This cap closes one end of a vacuum bar and lets a switch measure the vacuum inside.

- Bar end: a flat face of 100 wide by 50 high, with four M5 threads, 13 deep, at 86 x 37 about its centre.
- A rubber gasket, 0.8 thick when tight, lies between; it is open round the centre.
- The switch's 6 mm tube comes from above, through a straight G1/8 fitting with a 6 long thread and a 13 hexagon. The fitting points up.
- Vacuum down to -20 kPa. Only pressure is sensed; hardly any air flows.
- The cap is the foremost point of the gripper and may be knocked by panels. Screw heads must not stick out.
- 180 a year.

A flat plate would close the bar, but the port decides the thickness. A G1/8 thread is nearly 10 mm across and has to enter from the top edge, so I make the cap 20 mm thick, which leaves 5 mm of metal on either side of the thread. It is milled from 6061 bar, with the outline of the bar's end, 100 x 50 mm, and painted.

The air path is two drilled holes that meet. One comes down from the port, threaded for 8 mm and going on at 8.8 mm to just below the centre. The other, 4.5 mm, goes in from the middle of the sealing face. Nothing needs plugging afterwards, and the small hole is ample for sensing.

The screws sit in counterbores 6 mm deep, so their heads are flush enough to escape knocks. An M5 x 25 then reaches 10 mm into the bar, two diameters of thread in aluminium.

The model, in CadQuery:

```python
"""Bar port cap. Leads the bar's vacuum to a G1/8 port for its switch.

Drawn lying on its sealing face, whose centre is the origin: +Y is up on the bar, and +Z points away from the bar.
"""

import cadquery as cq

CLEAR = {4: 4.5, 5: 5.5, 6: 6.6, 8: 9, 10: 11, 12: 13.5, 16: 17.5}
SINK = {5: 10, 6: 11, 8: 15}
G18 = (9.73, 0.907)
BAR_W = 100
BAR_H = 50
BAR_CAP_T = 20
BAR_CAP_HOLES = (86, 37)


def make_bar_end_cap():
    return (
        cq.Workplane("XY")
        .box(BAR_W, BAR_H, BAR_CAP_T, centered=(True, True, False))
        .edges("|Z")
        .fillet(2)
        .faces(">Z")
        .workplane(origin=(0, 0, 0))
        .rarray(*BAR_CAP_HOLES, 2, 2)
        .cboreHole(CLEAR[5], SINK[5], 6)
    )


cap = (
    make_bar_end_cap()
    .faces(">Y")
    .workplane(origin=(0, 0, BAR_CAP_T / 2))
    .cboreHole(8.8, G18[0], 8, depth=BAR_H / 2 + 4)
    .faces("<Z")
    .workplane(origin=(0, 0, 0))
    .hole(4.5, BAR_CAP_T / 2)
)

result = cap
```
